For large pipes a crawler gets bigger tyres, stacked outside its permanent small wheels. Crews fit and remove them at the roadside with one key. Your hub joins the two, and 800 are needed a year.

From the crawler's middle plane outward, in mm: the small wheel's face is at 79. A spigot of 23.96 diameter stands out of it to 90, and two 5 mm pins on a 34 circle stand out to 85.5. The axle ends just inside the spigot, with an M5 thread for a 45 mm long screw.

The tyre sits on a split rim. Its two 3 mm webs together fill 103 to 109, have a 24 bore and four 5.5 holes on a 42 circle. The inner rim half is a dish with 62 mm inside diameter, from 84 to 103.

One wheel may have to pass 10.5 N m. Grit and sewage get everywhere.

Location, torque and clamping are kept apart, so that the single screw only clamps. A 24 mm bore fits over the small wheel's spigot and centres the hub. Two 5.2 mm holes take the pins: 10.5 N m on a 34 mm circle is 309 N each, under 10 MPa over their 6.5 mm.

The hub is turned from 6061 bar and painted orange, but only on its 44 and 52 mm outsides. Bore, nose, pin holes, threads and clamped faces are masked: a 0.05 mm coat would take 0.1 mm from each diameter's clearance, and the spigot has only 0.04 mm, the nose 0.05 mm. Bore, nose and pin holes are greased at fitting; the threads and the rim's seat stay dry, as the rim's screws are held by threadlocker. A 52 mm flange ends at 103 and carries the rim on four M5 threads, with 2.5 mm of metal outside them. It clears the rim's dish by 5 mm all round. Where only the pin holes need cover, 44 mm is enough.

A 23.95 mm nose centres both rim webs and runs on to 122. There the long screw's washer bears, so a key reaches it from outside without touching the rim's screws.

The threads stand at 45° to the pins, and end before the depth where the pin holes begin.

CAD program (CadQuery, mm):

```python
"""Wheel hub. z is the distance from the crawler's middle."""

import cadquery as cq

M5, PITCH, CLEAR = 5, 0.8, 5.5
LEAD_IN = 0.4
TYRE_X = 106
RIM_WEB = 3
RIM_PCD = 42
SMALL_X = 58
SMALL_W = 21
SPIGOT_D, SPIGOT_X, DRIVE_PIN_D, DRIVE_PIN_PCD = 24, 90, 5, 34  # a large wheel stacks on its small one
HUB_END_X = 122

face = TYRE_X - RIM_WEB
back = SMALL_X + SMALL_W
shoulder = face - 13
body_r, flange_r, nose_r = 44 / 2, 52 / 2, 23.95 / 2
bore_r, spigot_r = CLEAR / 2, SPIGOT_D / 2

# the half section (r, z), with the spigot's seat and its lead-in at the back
hub = (
    cq.Workplane("XZ")
    .polyline([
        (spigot_r + LEAD_IN, back),
        (body_r - LEAD_IN, back),
        (body_r, back + LEAD_IN),
        (body_r, shoulder),
        (flange_r - LEAD_IN, shoulder),
        (flange_r, shoulder + LEAD_IN),
        (flange_r, face - LEAD_IN),
        (flange_r - LEAD_IN, face),
        (nose_r, face),
        (nose_r, HUB_END_X - LEAD_IN),
        (nose_r - LEAD_IN, HUB_END_X),
        (bore_r + LEAD_IN, HUB_END_X),
        (bore_r, HUB_END_X - LEAD_IN),
        (bore_r, SPIGOT_X + 1),
        (spigot_r, SPIGOT_X + 1),
        (spigot_r, back + LEAD_IN),
    ])
    .close()
    .revolve(360, (0, 0, 0), (0, 1, 0))
)

drive_pins = (
    cq.Workplane("XY", origin=(0, 0, back))
    .pushPoints([(0, DRIVE_PIN_PCD / 2), (0, -DRIVE_PIN_PCD / 2)])
    .circle((DRIVE_PIN_D + 0.2) / 2)
    .extrude(7.5)
)
hub = hub.cut(drive_pins)

# blind threads, with the tap drill two pitches deeper
for d, depth in ((M5, 9.2), (M5 - PITCH, 9.2 + 2 * PITCH)):
    holes = (
        cq.Workplane("XY", origin=(0, 0, face))
        .polarArray(RIM_PCD / 2, 45, 360, 4)
        .circle(d / 2)
        .extrude(-depth)
    )
    hub = hub.cut(holes)

result = hub
```
